Design the inner end of a drone's folding arm: it holds the arm's tube and turns on the body's hinge.

- Datum: tube axis is x, outward; the pivot is parallel to z at x = 0, y = 31.
- Tube: carbon, 40 mm outside, starting at x = -5, with a notch 4 wide and 6 mm long on the pivot's side to clock it.
- Pivot: steel sleeve, 7.94 mm, between fork cheeks 47 mm apart.
- From x = 33 outward, the body's half shell fills everything below y = -2.
- A lock nut slides over both halves from x = 39: bore 46.5 mm, thread 4 mm pitch and 1.5 mm deep.
- A motor lead with a 21 x 10 mm plug passes through the tube.
- Load: lift at the arm's tip. On four arms it acts parallel to the pivot and bends the joint with 161 N m; on two it acts across the pivot, with 112 N m. Those two fold by 90 degrees onto a wall that stands at x = -15 to -11 and ends at y = 23. Under lift, their back bears on ribs that stand out from this wall to x = -8, below y = -11. On the other four, a second 7.94 mm sleeve crosses the fork at x = -13, y = 14.
- 18,000 a year, outdoors, in spray.

One shape has to serve both load directions, so I close the ring where I can and open it only where the body's half shell comes in. The collar is 46 mm across. It is a full ring from x = -8 to 18, then a half shell to x = 66 that carries its half of the nut's thread. Its edges stop 0.4 to 0.7 mm short of the other shell and meet it only under load.

PA6-GF30 is moulded in a tool parted through the tube's axis, with a slide at each end. The tube's seat has 0.1 mm on the diameter for adhesive as far as x = 18; from there its draft opens this to 1.1 mm at the outer end. It also has a key for the notch, and a shoulder with a 26 mm hole that passes the plug.

The pivot's lug is a box 46.6 mm high that nearly fills the fork. It is cored to 3 mm walls, a boss and spokes, since a solid block would sink and void. Its flat back at x = -8 is the heel that lands on the stop. The pivot hole is cored small and drilled to 8.1 mm in a jig.

CAD program (CadQuery, mm):

```python
"""Arm root."""

import math
import cadquery as cq

DRAFT = 1
DEEP_DRAFT = 0.6
TUBE_D = 40
TUBE_START = -5
TUBE_KEY = (4, 6)
PIVOT_OFFSET = 31
ROOT_EYE = 8.1
COLLAR_D, COLLAR_FROM, COLLAR_TO = 46, -8, 18
LUG_D, LUG_FRONT, LUG_WALL, LUG_HALF = 13, 13, 3, 23.3  # a box round the pivot's boss
HEEL_REACH = 15
CRADLE_EDGE = -2
THREAD_PITCH, THREAD_DEPTH, THREAD_PLAY, THREAD_TURNS, THREAD_TO = 4, 1.5, 0.25, 6, 66
NUT_FROM = 39


def tan(angle):
    return math.tan(math.radians(angle))


def rect(x0, x1, y0, y1):
    return [(x0, y0), (x1, y0), (x1, y1), (x0, y1)]


def corners(points):
    """Each corner of an outline, anticlockwise: its point, its radius, and the directions that lead in and out."""
    spots = [cq.Vector(p[0], p[1]) for p in points]
    return [
        (p, points[k][2] if len(points[k]) > 2 else 0, (p - spots[k - 1]).normalized(), (spots[(k + 1) % len(spots)] - p).normalized())
        for k, p in enumerate(spots)
    ]


def inset(points, by):
    out = []
    for p, radius, a, b in corners(points):
        q = p + cq.Vector(-a.y - b.y, a.x + b.x) * (by / (1 + a.dot(b)))
        out.append((q.x, q.y, radius and radius - by))
    return out


def sketch(points, z=0):
    """A closed outline from a sharp first corner; a point's third value rounds that corner."""
    line = cq.Workplane("XY", origin=(0, 0, z)).moveTo(points[0][0], points[0][1])
    for p, radius, a, b in corners(points)[1:]:
        if radius:
            half = a.getAngle(b) / 2
            back = radius * math.tan(half)
            start, end = p - a * back, p + b * back
            mid = p + (b - a).normalized() * (radius / math.cos(half) - radius)
            line = line.lineTo(start.x, start.y).threePointArc((mid.x, mid.y), (end.x, end.y))
        else:
            line = line.lineTo(p.x, p.y)
    return line.close().val()


def prism(points, z0, z1, draft=DRAFT):
    """The outline at z0, extruded to z1 and drawn in by the draft."""
    return cq.Solid.makeLoft([sketch(points, z0), sketch(inset(points, abs(z1 - z0) * tan(draft)), z1)], True)


THREAD_BASE = THREAD_PITCH / 2 + THREAD_DEPTH * tan(30) - THREAD_PLAY


def half_thread(from_angle):
    """This part and the body's half shell each carry one half of the lock nut's thread."""
    radius, sunk, flank, turns = COLLAR_D / 2, 0.4, tan(30), 200 / 360
    section = [
        (radius - sunk, -THREAD_BASE / 2 - sunk * flank),
        (radius + THREAD_DEPTH, THREAD_DEPTH * flank - THREAD_BASE / 2),
        (radius + THREAD_DEPTH, THREAD_BASE / 2 - THREAD_DEPTH * flank),
        (radius - sunk, THREAD_BASE / 2 + sunk * flank),
    ]
    path = cq.Wire.makeHelix(THREAD_PITCH, THREAD_PITCH * turns, radius)
    coil = cq.Workplane("XZ").polyline(section).close().sweep(path, isFrenet=True).val()
    nut_plane = cq.Location(cq.Plane.named("YZ", (NUT_FROM, 0, 0)))
    return [
        coil.moved(nut_plane * cq.Location((0, 0, THREAD_PITCH * (k + 0.75 + from_angle / 360)), (0, 0, 1), from_angle))
        for k in range(THREAD_TURNS)
    ]


ROOT_EDGE, ROOT_HOLE = CRADLE_EDGE + 0.2, 26  # this part and the body's half shell meet edge to edge under load


def root_socket():
    """The tube's seat, and the side that is left open for the body's half shell."""
    r, flare = TUBE_D / 2 + 0.05, (THREAD_TO - COLLAR_TO) * tan(DEEP_DRAFT)
    seat = [(TUBE_START, 0), (TUBE_START, r), (COLLAR_TO - 0.5, r), (THREAD_TO - 0.6, r + flare), (THREAD_TO, r + flare + 0.6), (THREAD_TO, 0)]
    side = [(COLLAR_TO, -30), (THREAD_TO + 1, -30), (THREAD_TO + 1, ROOT_EDGE + flare), (COLLAR_TO, ROOT_EDGE)]
    return [
        cq.Workplane("XY").polyline(seat).close().revolve(360, (0, 0, 0), (1, 0, 0)),
        cq.Workplane("XY").polyline(side).close().extrude(30, both=True),
    ]


def root_lug(way):
    """One half of the pivot's lug, cored out to its walls, a boss and three spokes. Its outer face rubs on the fork's cheek."""
    top = PIVOT_OFFSET + HEEL_REACH
    plan = [(COLLAR_FROM - 1, 4), (LUG_FRONT, 4), (LUG_FRONT, PIVOT_OFFSET + 8, 8), (1, top, 5), (COLLAR_FROM - 1, top)]
    bay = inset([(COLLAR_FROM, 7), (LUG_FRONT, 7), *plan[2:4], (COLLAR_FROM, top, LUG_WALL + 1)], LUG_WALL + 0.4)
    spokes = [
        rect(0, LUG_FRONT, PIVOT_OFFSET - LUG_WALL / 2, PIVOT_OFFSET + LUG_WALL / 2),
        rect(1, 1 + LUG_WALL, 0, PIVOT_OFFSET),
        rect(COLLAR_FROM, 0, PIVOT_OFFSET - 4, PIVOT_OFFSET + 4),
    ]
    boss_r = (LUG_D + 0.5) / 2
    boss = cq.Solid.makeCone(boss_r, boss_r - 30 * tan(DEEP_DRAFT), 30, cq.Vector(0, PIVOT_OFFSET, 0), cq.Vector(0, 0, way))
    core = prism(bay, way * LUG_HALF, way * LUG_WALL / 2, DEEP_DRAFT).cut(boss, *(prism(spoke, 0, way * 30, DEEP_DRAFT) for spoke in spokes))
    return (
        cq.Workplane(obj=prism(plan, 0, way * LUG_HALF, DEEP_DRAFT))
        .cut(cq.Workplane(obj=core))
        .cut(cq.Workplane(obj=prism(rect(-20, 20, 0, PIVOT_OFFSET - 11), way * (LUG_HALF - 1.8), way * 30, -30)))
        .cut(cq.Workplane("XY").box(20 + COLLAR_FROM, top + 1, 60, centered=False).translate((-20, 0, -30)))
    )


root = cq.Workplane("YZ", origin=(COLLAR_FROM, 0, 0)).circle(COLLAR_D / 2).extrude(THREAD_TO - COLLAR_FROM)
for thread in half_thread(-100):
    root = root.union(cq.Workplane(obj=thread))
root = root.union(root_lug(1)).union(root_lug(-1))

for tool in root_socket():
    root = root.cut(tool)
root = root.cut(cq.Workplane("YZ", origin=(COLLAR_FROM, 0, 0)).circle(ROOT_HOLE / 2).extrude(TUBE_START - COLLAR_FROM))

key = prism(
    rect(TUBE_D / 2 - 2, TUBE_D / 2 + 1, 0.03 - TUBE_KEY[0] / 2, TUBE_KEY[0] / 2 - 0.03),
    TUBE_START - 0.5,
    TUBE_START + TUBE_KEY[1] - 0.5,
    DEEP_DRAFT,
).moved(cq.Location(cq.Plane.named("YZ")))
root = root.union(cq.Workplane(obj=key))

root = root.cut(cq.Workplane("XY").center(0, PIVOT_OFFSET).circle(ROOT_EYE / 2).extrude(LUG_HALF + 1, both=True))

result = root
```
